Each half of a magnetic window cleaner has a felt pad along its leading edge; this part holds it to the half's base. 200,000 a year. Datum: centre of the glass face, Z away from the glass, leading edge at −Y.

- Base: seat at Z 4.8, outline 150 × 95 mm, R20.5. 9.2 mm wells at (±62, 6) and a trench along Y −32.5 run up to Z 8.1. Two drains through the seat, 5 × 1.4 mm at (±40, −44.3), must empty into this part's hollow.
- Screws with 5.5 mm heads at (±62, 6), (±56, −32.5), (0, −32.5) clamp against Z 8.1.
- Felt, 125 × 20 × 3 mm, R6, at Y −32.5, face on the glass, backed by 0.5 mm of hook tape. The user peels it off by hand.
- Sponges, 40 × 12 mm, at (±28, −32.5) must touch the felt.
- A magnet block fills X ±51.7, Y −20.3 to 13.1.
- A glide bar at Y 15.3 has end tabs, X 51.7 to 55.7, Z 2.5 to 4.8, to be held down.
- Nothing hard may touch the glass, or lie behind Y 17.

The magnet block needs to be close to the glass, so the carrier is a U round it, with 0.3 mm of clearance. It is moulded in ABS without slides, with walls of 1.3 to 1.7 mm, and fed at the ends of its arms.

Its face stays at Z 1. The pad's bed is sunk 2.5 mm from there, so the felt is held 2 mm deep over its tape and stands out 1 mm. A round bay, 8 mm across, at each end of the bed lets a fingernail under the felt. Two windows in the bed let the sponges reach it.

Five cups, 9 mm across, sink the screw heads clear of the glass. The two at the sides fit the base's wells with 0.1 mm a side and so locate the carrier. The other three lie under the felt.

The arms run back to Y 16 over the tabs of the glide bar and trap it. Their hollow is open at the rear, so water drains out. The bed's front wall reaches Y −44.3, where a plain wall would cover nearly half of each of the base's drains and leave 0.7 mm of their 1.4 mm open. So that wall has a notch at X ±40, 6 mm long, 0.7 mm deep and 1 mm high from the seat, which clears the whole drain. The notch opens toward the base, so it needs no slide; between it and the bed the wall is down to 0.9 mm.

The part in build123d (millimetres):

```python
"""Pad carrier. A U round the magnet pockets. Its hollow is open at the rear, ahead of the blade, and its arms lie over the tabs of the glide bar."""

import math
from build123d import *

LENGTH, WIDTH, CORNER = 150, 95, 20.5
CARRIER_Z = 1
SEAT_Z = 4.8
SEAM_Z = 9.6
PARTITION = 1.5
DRAFT = 1
PLAY = 0.2
STEP_Y = 17.5
BAR_W = 4
BAR_Y = STEP_Y - PLAY - BAR_W / 2
MAGNET_L = 40
MAGNET_W = 30
MAGNET_PITCH = 60
POCKET_L, POCKET_W = MAGNET_L + 2 * PLAY, MAGNET_W + 2 * PLAY
MAGNET_Y = BAR_Y - BAR_W / 2 - PLAY - PARTITION - POCKET_W / 2
CARRIER_END, CARRIER_EDGE, CARRIER_HEEL, CARRIER_INSET, REVEAL = 16, 0.4, 1.5, 0.1, 0.3
CARRIER_WALL, CARRIER_PLAY = 1.5, 0.3
PAD_L, PAD_W, PAD_T, PAD_R, PAD_Y, TAPE_T = 125, 20, 3, 6, -32.5, 0.5
BED_Z = PAD_T + TAPE_T
BAY_D, BAYS = 8, [(s * PAD_L / 2, PAD_Y) for s in (-1, 1)]  # room for a fingernail at each end of the pad
SPONGE_L = 40
SPONGE_W = 12
SPONGE_R = 4
SPONGE_PITCH = 56
SPONGE_PLAY = 0.3
SPONGES = [(s * SPONGE_PITCH / 2, PAD_Y) for s in (-1, 1)]
DRAIN_L, DRAIN_W, DRAINS = 5, 1.4, [(-40, -44.3), (40, -44.3)]  # in the base
CLAMP = 1.5
CLEAR = 3.3
WELL_D = 6.6
CUP_D = 9
SIDE_SCREW_X = 62
SIDE_SCREW_Y = 6
HEAD_Z = SEAM_Z - CLAMP
CUP_HEAD_Z = HEAD_Z - CARRIER_WALL
SIDE_SCREWS = [(s * SIDE_SCREW_X, SIDE_SCREW_Y) for s in (-1, 1)]
PAD_SCREWS = [(s * SPONGE_PITCH, PAD_Y) for s in (-1, 0, 1)]
CARRIER_SCREWS = SIDE_SCREWS + PAD_SCREWS


def oblong(z, length, width, radius=0, at=((0, 0),)):
    """A sketch of rounded rectangles at height z."""
    with BuildSketch(Plane.XY.offset(z), mode=Mode.PRIVATE) as sketch:
        with Locations(*at):
            RectangleRounded(length, width, radius) if radius else Rectangle(length, width)
    return sketch.sketch


def discs(z, d, at=((0, 0),)):
    with BuildSketch(Plane.XY.offset(z), mode=Mode.PRIVATE) as sketch:
        with Locations(*at):
            Circle(d / 2)
    return sketch.sketch


def body_plan(z, inset=0):
    return oblong(z, LENGTH - 2 * inset, WIDTH - 2 * inset, CORNER - inset)


def sponge_plan(z, y=PAD_Y):
    """The windows that the sponges stand in."""
    return oblong(z, SPONGE_L + 2 * SPONGE_PLAY, SPONGE_W + 2 * SPONGE_PLAY, SPONGE_R + SPONGE_PLAY, [(x, y) for x, _ in SPONGES])


def pad_plan(z, outset=0):
    return oblong(z, PAD_L + 2 * outset, PAD_W + 2 * outset, PAD_R + outset, [(0, PAD_Y)])


def level(part, z):
    """The edges of a part that lie at height z."""
    return part.edges().filter_by(lambda e: abs(e.bounding_box().min.Z - z) < 1e-3 and abs(e.bounding_box().max.Z - z) < 1e-3)


def lean(height, angle=DRAFT):
    return height * math.tan(math.radians(angle))


def notch_plan(z):
    """The carrier's opening round the magnet pockets and the glide bar."""
    outset = PARTITION + CARRIER_PLAY
    return oblong(z, MAGNET_PITCH + POCKET_L + 2 * outset, 2 * POCKET_W, 0.5 + outset, [(0, MAGNET_Y + POCKET_W / 2 - outset)])


inside_z = CARRIER_Z + CARRIER_WALL
with BuildPart() as room:
    extrude(body_plan(SEAT_Z, CARRIER_WALL + REVEAL), inside_z - SEAT_Z, taper=DRAFT)
    fillet(level(room, inside_z), CARRIER_EDGE)
with BuildPart() as behind:
    with BuildSketch(Plane.YZ) as side:
        Polygon((0, SEAT_Z), (0, SEAM_Z), (WIDTH, SEAM_Z), (WIDTH, 0), (CARRIER_END, 0), (CARRIER_END, SEAT_Z), align=None)
        fillet(side.vertices().filter_by(lambda v: abs(v.X - CARRIER_END) < 0.01).sort_by(Axis.Y)[-1], CARRIER_HEEL)
    extrude(amount=LENGTH, both=True)
with BuildPart() as carrier:
    extrude(body_plan(SEAT_Z - REVEAL, CARRIER_INSET), CARRIER_Z - SEAT_Z + REVEAL, taper=DRAFT)
    extrude(body_plan(SEAT_Z - REVEAL, CARRIER_INSET), REVEAL, taper=45)
    fillet(level(carrier, CARRIER_Z), CARRIER_EDGE)
    add(room.part, mode=Mode.SUBTRACT)
    add(behind.part, mode=Mode.SUBTRACT)
    # Bed of the pad, whose floor lies on the base, with a window for each sponge
    extrude(pad_plan(inside_z, CARRIER_PLAY + CARRIER_WALL), SEAT_Z - inside_z, taper=DRAFT)
    extrude(discs(inside_z, BAY_D + 2 * CARRIER_WALL, BAYS), SEAT_Z - inside_z, taper=DRAFT)
    extrude(pad_plan(CARRIER_Z, CARRIER_PLAY), BED_Z - CARRIER_Z, taper=DRAFT, mode=Mode.SUBTRACT)
    extrude(discs(CARRIER_Z, BAY_D, BAYS), BED_Z - CARRIER_Z, taper=DRAFT, mode=Mode.SUBTRACT)
    extrude(sponge_plan(BED_Z), SEAT_Z - BED_Z, mode=Mode.SUBTRACT)
    extrude(notch_plan(CARRIER_Z), SEAT_Z - CARRIER_Z, mode=Mode.SUBTRACT)
    # Notches in the bed's front wall, which keep the base's drains open
    extrude(oblong(SEAT_Z, DRAIN_L + 1, DRAIN_W, at=DRAINS), -1, taper=DRAFT, mode=Mode.SUBTRACT)
    # Cups that sink the screw heads, each with a lead-in
    for spots, z in ((SIDE_SCREWS, inside_z), (PAD_SCREWS, SEAT_Z)):
        with Locations(*[(x, y, z) for x, y in spots]):
            Cone(CUP_D / 2 + lean(SEAT_Z - z), CUP_D / 2 - lean(HEAD_Z - SEAT_Z), HEAD_Z - z, align=(Align.CENTER, Align.CENTER, Align.MIN))
    chamfer(level(carrier, HEAD_Z), 0.6)
    extrude(discs(CARRIER_Z, WELL_D, CARRIER_SCREWS), CUP_HEAD_Z - CARRIER_Z, taper=DRAFT, mode=Mode.SUBTRACT)
    extrude(discs(CUP_HEAD_Z, CLEAR, CARRIER_SCREWS), CARRIER_WALL, mode=Mode.SUBTRACT)

result = carrier.part
```
